- Holds a battery pack in place on the floor of a robot's tub; the pack lifts straight out by hand.
- Pack: 250 x 165 x 115 mm, 4.9 kg, lower edges rounded 5 mm. It rests on two foam pads, 236 x 50 mm, centred 50 mm ahead of and behind the middle.
- A padded bar under the hatch holds the pack down from above.
- Four M5 studs, 16 mm long, stand 13 mm up from the floor at 262 x 110 mm, centred with the pack. They sit in a welded tub, so their places stray a little.
- Walls 332 mm apart limit the width.
- The robot may end up on its side or nose.
- Dry inside. 25 a year.

The tray only has to stop the pack from sliding, since it is held down from above. A lip on each of the four sides does that. They are 25 mm high with 1 mm of play, so the pack drops in easily.

If the robot lies on its side, an end lip carries 4.9 × 9.81 = 48 N. At the lip's top that bends its 60 mm width with 1.1 N·m, or 28 MPa in 2 mm sheet. Aluminium 5052-H32 yields at about 190 MPa, so it is ample for that, and it folds without cracking. The fall itself can hit harder: from about seven times the pack's weight the lip starts to bend, so look at the lips after one.

The end lips are short because the fixing ears pass on either side of them. The ears reach out to 282 mm, so all four nuts stay outside the pack. Their holes are 6.6 mm for M5, which takes up the strayed studs. A plain M5 nut bears on a face only 6.9 mm across, which leaves it a rim of 0.15 mm round such a hole, and none on one side of a badly strayed stud. So each nut gets a washer under it, 10 mm across and 1 mm thick; that too stays outside the pack, and it leaves 10 mm of stud for the nut. A 220 x 40 mm window lies between the pads, where nothing bears. The blank is laser-cut, and four folds finish it.

CAD program (build123d, mm):

```python
"""Battery tray."""

from build123d import *

HOOD_T = 2
HOOD_R = 2
BATTERY = (250, 165, 115)
BATTERY_PLAY = 1
TRAY_WINDOW = (220, 40)
TRAY_W, TRAY_LIP, TRAY_EAR, STRAP_W, STRAP_L, STUD_PITCH = 282, 25, 40, 60, 240, (262, 110)
CLEAR = {2: 2.4, 3: 3.4, 4: 4.5, 5: 5.5, 6: 6.6, 8: 9}
DOWN = (Align.CENTER, Align.CENTER, Align.MAX)


def grid(pitch, middle=(0, 0)):
    return sorted({(middle[0] + a * pitch[0] / 2, middle[1] + b * pitch[1] / 2) for a in (-1, 1) for b in (-1, 1)})


def beside(points, gap):
    """The line that runs at a distance to the left of the given one."""
    points = [Vector(p) for p in points]
    lefts = [Vector(a.Y - b.Y, b.X - a.X).normalized() for a, b in zip(points, points[1:])]
    return [p + (m + n) * gap / (1 + m.dot(n)) for p, m, n in zip(points, [lefts[0], *lefts], [*lefts, lefts[-1]])]


def bent(plane, points, thickness, radius):
    """Bent sheet seen end-on; the metal lies to the left of the points."""
    face, back = [Vector(p) for p in points], beside(points, thickness)
    with BuildSketch(plane) as sketch:
        Polygon(*face, *back[::-1], align=None)
        for before, here, after, behind in zip(face, face[1:], face[2:], back[1:]):
            left = (here - before).cross(after - here).Z > 0
            fillet(sketch.vertices().sort_by_distance(here)[0], radius + thickness * left)
            fillet(sketch.vertices().sort_by_distance(behind)[0], radius + thickness * (not left))
    return sketch.sketch


def holes(plane, points, diameter, depth):
    """Holes that enter the piece in hand at the plane."""
    with Locations(*[plane * Pos(*p) for p in points]):
        Cylinder(diameter / 2, depth, align=DOWN, mode=Mode.SUBTRACT)


def windows(plane, points, size, depth, radius=0):
    """Rectangular openings that enter the piece in hand at the plane."""
    with BuildSketch(plane) as sketch, Locations(*points):
        RectangleRounded(*size, radius) if radius else Rectangle(*size)
    extrude(sketch.sketch, -depth, mode=Mode.SUBTRACT)


def level(z):
    return Plane.XY.offset(z)


def channel(plane, width, height):
    return bent(plane, [(-width / 2, height), (-width / 2, 0), (width / 2, 0), (width / 2, height)], HOOD_T, HOOD_R)


length, width = (size + 2 * (BATTERY_PLAY + HOOD_T) for size in BATTERY[:2])
with BuildPart() as part:
    extrude(channel(Plane.YZ, width, TRAY_LIP), STRAP_L / 2, both=True)
    extrude(channel(Plane.XZ, length, TRAY_LIP), STRAP_W / 2, both=True)
    fillet(part.edges().filter_by(lambda e: abs(e.length - HOOD_T) < 0.01).group_by(Axis.Z)[-1], 4)
    with BuildSketch(), Locations(*grid((0, STUD_PITCH[1]))):
        RectangleRounded(TRAY_W, TRAY_EAR, 4)
    extrude(amount=HOOD_T)
    holes(level(HOOD_T), grid(STUD_PITCH), CLEAR[6], HOOD_T)  # wide, for strayed studs; an M5 washer, 10 x 1, goes under each nut
    windows(level(HOOD_T), [(0, 0)], TRAY_WINDOW, HOOD_T, 8)

result = part.part
```
